On the left of a crawling toy, one part carries the crankshaft's outer end and the fixed leg pivots. Take x outward from the box's centre, y rearward and height from the lid's top. The lid has 5 mm holes, 5 mm deep, on a 12 mm grid through the centre. The chassis beside this part reaches x 26, and x 29.3 near y 36; the body shell stands at height 2 on both, out to x 33.5. The crankshaft's 6.2 mm journal lies at y 0, height 18.5, from x 49 to 55. Pivots are at height 22: at y -29 a foot from x 65.9 to 69.7 and a link from 72.2 to 73.9; at y 29 a foot from 67.7 to 71.5. Their 5.2 mm eyes have opposite notches, 8.6 mm overall and 2.85 mm wide, within 35° of level in use. A child hangs the legs without tools, and they must not fall off. Held at mid-stroke, a foot's pivot takes 27 N, the link's 22 N. We need 60,000 a year.

The notches stay near level in use, so I put upright wings on the pivot pins, 8.2 by 2.6 mm. A leg passes them only when turned up, and hanging it down locks it. On the front pin the foot and the link each run in a neck of their own, with wings between them.

The pins are 5 mm thick. The link bends its pin most: 22 N acts 7.3 mm from the pin's shoulder, and 160 N·mm / 12.3 mm³ = 13 MPa, well within ABS.

Posts carry the pins out past the lid's edge. They are 13.5 mm wide at the foot, about 9 mm at the pivot, and hollow. Most walls are 1.5 to 2.3 mm, so they hardly sink in moulding. With a pocket under the pin's arm that stayed outside the post, the outer wall would thicken upward to 4 mm where the arm starts, and sink there. So the pocket starts at x 60 and bites into the post from about height 7 up; that leaves 2.6 mm.

The journal runs in a 6.45 mm bore in an upright 2.6 mm thick, with two ribs on its inner face. Four split pegs at x 36 and 48, y ±12, press into the lid and latch below it. The plate between them is 2 mm thick, and alone that is too weak. A held foot's 27 N acts 21 mm above the plate's middle and bends it beside the post with 570 N·mm. Across the post's 13.5 mm that would be 570 / 9 = 63 MPa, and ABS yields at about 40; even if all 33 mm of the plate shared it, the post would lean some 8°. So a rib 1.3 mm thick and 10 mm high stands on the plate at x 53, from each post to the upright. With 15 mm of plate, and less its draft, such a rib has 43 mm³, and the stress is 570 / 43 = 13 MPa. Its 400 mm⁴, against 22 for the plate alone, cut the lean to about 0.4°.

The part in CadQuery (millimetres):

```python
"""Leg base left."""

import math
import cadquery as cq

DRAFT = 1  # degrees
FINE_DRAFT = 0.6  # ribs, bosses and bores
PLAY = 0.25  # running fits, on the diameter
GRIP = 0.08  # press fits, on the diameter
LEAD_IN = 0.3
BEAD = 0.2  # barbs of the split pegs, on each side
PRONG = 1.25  # thickness of their prongs
TUB_H = 38
LID_H = 26
LID_TOP = 2
PITCH = 12  # grid of the lid's holes
HOLE = 5
COLLAR_H = 3  # under each hole, so that the pegs have long prongs
DECK = TUB_H + LID_H
PLATE = 2
PEG_L = LID_TOP + COLLAR_H  # to the barbs
BASE_OUTLINE = [(26.3, -24), (37, -30), (47, -33.4), (59.5, -33.4), (59.5, -10), (56, -7), (56, 7), (59.5, 10), (59.5, 33.4), (45.6, 33.4), (44, 43), (30, 43), (30, 28), (26.3, 24)]
BASE_PEGS = [(x * PITCH, y * PITCH) for x in (3, 4) for y in (-1, 1)]
BASE_RIBS = (1, 3.6, 6.2)  # behind the front edge
POST_Y = 29
POST_Z = 86
POST_R = 3.7
POST_SIDE = [(46, 0), (59.5, 0), (61.5, 28), (53.5, 28)]  # x, height
POST_WALL = 1.5
UPRIGHT_X = (52, 54.6)
UPRIGHT_R = 7
UPRIGHT_RIB = (5.6, 1.3, 1.6, 13)  # on its inner face: y, width, depth, height
BRACE = (53, 1.3, 10)  # rib on the plate from each post to the upright: x, width, height
SHAFT_Z = 82.5
FOOT_T = 2.2
THIGH_T = 1.7
PIVOT = 5  # on the posts and cranks
END_PLAY = 0.1  # at each face along them; a foot can lean 1.5 degrees on its pin
KEY = (2.6, 8.2, 1.7)  # T-head: width, length, thickness
FOOT_HUB = (7.8, 1.6)  # behind the pivot: diameter, length
FRONT_FOOT_X = 67.5
FRONT_THIGH_X = FRONT_FOOT_X + FOOT_T + END_PLAY
REAR_THIGH_X = FRONT_THIGH_X + THIGH_T + END_PLAY
REAR_FOOT_X = REAR_THIGH_X - END_PLAY - FOOT_T
MIDDLE_EYE_X = 72.2  # inner face of the link on the front pin
JOURNAL = 6.2


def slope(angle):
    return math.tan(math.radians(angle))


def taper(d, start, end, at=(0, 0), angle=FINE_DRAFT):
    """A round boss or cored hole along z, d across at start and drafted toward end."""
    length = abs(end - start)
    cone = cq.Solid.makeCone(d / 2, d / 2 - length * slope(angle), length, cq.Vector(*at, start), cq.Vector(0, 0, end - start))
    return cq.Workplane(obj=cone)


def barbed_peg(d, start, end, at):
    """A peg for a hole d that runs from start to end and has the same draft; behind it a barb stands out toward +y and -y."""
    way = math.copysign(1, end - start)
    crest, head = end + way * (BEAD + 0.05), d - 2 * abs(end - start) * slope(FINE_DRAFT) - 0.04
    peg = taper(d + GRIP, start, crest, at)
    for s in (-1, 1):
        centre = (at[0], at[1] + s * (BEAD + 0.02))
        peg = peg.union(taper(head, crest, crest - way * 0.4, centre, 45))
        peg = peg.union(taper(head, crest, crest + way * 0.9, centre, 22))
    return peg


def peg_slit(d, start, end, at):
    """The slit that lets a barbed peg spring; it comes through the wall behind the peg, at start."""
    half, tip = (d + GRIP) / 2 - PRONG, end + math.copysign(1.5, end - start)
    return taper(d + 0.34, start, tip, at).intersect(rib((at[0] - d, at[0] + d), (at[1] - half, at[1] + half), start, tip))


def eye(d, inner, face, at, beyond=1):
    """A bearing along x through (y, z), from inner out past a face, where it has a lead-in."""
    way, r, flare = math.copysign(1, face - inner), d / 2, LEAD_IN + 0.1
    profile = [(inner, 0), (inner, r), (face - way * flare, r), (face + way * 0.1, r + flare + 0.1), (face + way * beyond, r + flare + 0.1), (face + way * beyond, 0)]
    return cq.Workplane("XY", origin=(0, *at)).polyline(profile).close().revolve(360, (0, 0), (1, 0))


def rib(x, y, start, end, angle=FINE_DRAFT):
    """A rib or pocket over the ranges x and y at start, drafted toward end."""
    root = cq.Plane((sum(x) / 2, sum(y) / 2, start), (1, 0, 0), (0, 0, end - start))
    return cq.Workplane(root).rect(abs(x[1] - x[0]), abs(y[1] - y[0])).extrude(abs(end - start), taper=angle)


def stroke(points, width, start, height):
    """A line of round-ended slots through the points."""
    line = cq.Workplane("XY")
    for a, b in zip(points, points[1:]):
        angle = math.degrees(math.atan2(b[1] - a[1], b[0] - a[0]))
        middle = ((a[0] + b[0]) / 2, (a[1] + b[1]) / 2, start)
        slot = cq.Workplane("XY", origin=middle).slot2D(math.dist(a, b) + width, width, angle).extrude(height)
        line = line.add(slot)
    return line.combine()


def arch(workplane, middle, height, r, bottom, angle=DRAFT):
    """A round-topped outline with drafted sides; height is that of its centre."""
    a = math.radians(angle)
    dx, top = r * math.cos(a), height + r * math.sin(a)
    foot = dx + (top - bottom) * math.tan(a)
    corners = [(middle - dx, top), (middle - foot, bottom), (middle + foot, bottom), (middle + dx, top)]
    return workplane.polyline(corners).threePointArc((middle, height + r), corners[0]).close()


def key_head(workplane, d, inset=0):
    """The outline of a pin d across with the wings of its T-head."""
    r, w = d / 2 - inset, KEY[0] / 2 - inset
    root, wing = math.sqrt(r**2 - w**2), (KEY[1] - KEY[0]) / 2
    return (
        workplane.moveTo(w, root)
        .lineTo(w, wing)
        .threePointArc((0, wing + w), (-w, wing))
        .lineTo(-w, root)
        .threePointArc((-r, 0), (-w, -root))
        .lineTo(-w, -wing)
        .threePointArc((0, -wing - w), (w, -wing))
        .lineTo(w, -root)
        .threePointArc((r, 0), (w, root))
        .close()
    )


def crank_bearing(s, beyond=1):
    return eye(JOURNAL + PLAY, s * (UPRIGHT_X[0] - 1), s * UPRIGHT_X[1], (0, SHAFT_Z - DECK), beyond)


pivot = POST_Z - DECK
post = arch(cq.Workplane("YZ", origin=(POST_SIDE[0][0] - 1, 0, 0)), 0, pivot, POST_R, 0, 0.8).extrude(20)
post = post.intersect(cq.Workplane("XZ").polyline(POST_SIDE).close().extrude(2 * POST_R, both=True))
post = post.faces("<X").edges().filter(lambda e: e.Center().z > 1).fillet(1.6)

hollow = (
    cq.Workplane("XZ")
    .polyline([(POST_SIDE[0][0] + POST_WALL + 0.4, 0), (POST_SIDE[1][0] - POST_WALL, 0), (POST_SIDE[1][0] - POST_WALL - 0.3, pivot + 1.4), (POST_SIDE[3][0] + 0.8, pivot + 1.4)])
    .close()
    .extrude(POST_R, both=True)
    .intersect(rib((40, 70), (POST_WALL - POST_R - 0.2, POST_R - POST_WALL + 0.2), 0, pivot + 2, DRAFT))
)

base = cq.Workplane("XY").polyline(BASE_OUTLINE).close().extrude(PLATE)
base = base.edges("|Z").filter(lambda e: e.Center().x < UPRIGHT_X[0] and e.Center().y > POST_Y + 5).fillet(4)
base = base.edges("|Z").filter(lambda e: 30 < e.Center().x < UPRIGHT_X[0] and e.Center().y < 0).fillet(20)
for back in BASE_RIBS:
    base = base.union(stroke([(x + dx, y + back - dx / 2) for (x, y), dx in zip(BASE_OUTLINE, (2, 0, -1.6))], 1.2, PLATE, 0.7))
for y in (-POST_Y, POST_Y):
    base = base.union(post.translate((0, y, 0))).cut(hollow.translate((0, y, 0)))

for y, foot, links in ((-POST_Y, FRONT_FOOT_X, [(MIDDLE_EYE_X, THIGH_T)]), (POST_Y, REAR_FOOT_X, [])):
    links = [(foot - FOOT_HUB[1], FOOT_HUB[1] + FOOT_T), *links]  # inner face and length of each link on the pin
    shoulder = links[0][0] - END_PLAY
    end = sum(links[-1]) + END_PLAY + KEY[2]
    across = lambda x: cq.Workplane("YZ", origin=(x, y, pivot))
    base = base.union(across(POST_SIDE[1][0]).circle(POST_R - 0.15).extrude(shoulder - POST_SIDE[1][0]))
    lead_in = cq.Solid.makeCone(PIVOT / 2 + LEAD_IN, PIVOT / 2 - 0.1, LEAD_IN + 0.1, cq.Vector(shoulder, y, pivot), cq.Vector(1, 0, 0))
    base = base.union(cq.Workplane(obj=lead_in))
    base = base.union(across(shoulder).circle(PIVOT / 2).extrude(end - shoulder - 1))
    # Each link runs in a neck of its own, behind wings that its keyhole passes only when it is turned up
    for link, stop in zip(links, [*(x - END_PLAY for x, _ in links[1:]), end - 0.5]):
        base = base.union(key_head(across(sum(link) + END_PLAY), PIVOT).extrude(stop - sum(link) - END_PLAY))
    tip = key_head(across(end - 0.5), PIVOT).workplane(offset=0.5)
    base = base.union(key_head(tip, PIVOT, 0.5).loft())
    blend = (
        cq.Workplane("XZ", origin=(0, y, 0))
        .polyline([(POST_SIDE[1][0], pivot - 7), (POST_SIDE[2][0] + 2.4, pivot - 2.4), (POST_SIDE[2][0] + 2.4, pivot - 1.5), (POST_SIDE[1][0], pivot - 1.5)])
        .close()
        .extrude(POST_R - 0.8, both=True)
    )
    base = base.union(blend)  # blend under the arm
    base = base.cut(rib((POST_SIDE[1][0] + 0.5, shoulder - POST_WALL), (y - 1.7, y + 1.7), pivot - 16, pivot + 1.4, DRAFT))  # bites into the post, whose outer wall would sink

upright = arch(cq.Workplane("YZ", origin=(sum(UPRIGHT_X) / 2, 0, 0)), 0, SHAFT_Z - DECK, UPRIGHT_R, PLATE, 4).extrude(3, both=True)
upright = upright.intersect(rib((UPRIGHT_X[0] - 0.2, UPRIGHT_X[1] + 0.2), (-12, 12), PLATE, SHAFT_Z - DECK + UPRIGHT_R + 1))
base = base.union(upright).cut(crank_bearing(1))
y, width, depth, height = UPRIGHT_RIB
for s in (-1, 1):
    base = base.union(rib((UPRIGHT_X[0] - depth, UPRIGHT_X[0] + 1), (s * (y - width / 2), s * (y + width / 2)), PLATE, PLATE + height, 0.5))
x, width, height = BRACE
for s in (-1, 1):
    base = base.union(rib((x - width / 2, x + width / 2), (s * (UPRIGHT_R - 0.5), s * (POST_Y - POST_R + 0.5)), PLATE, PLATE + height))  # ends inside the post's wall
for at in BASE_PEGS:
    base = base.union(barbed_peg(HOLE, 0, -PEG_L, at)).cut(peg_slit(HOLE, PLATE, -PEG_L, at))

result = base
```
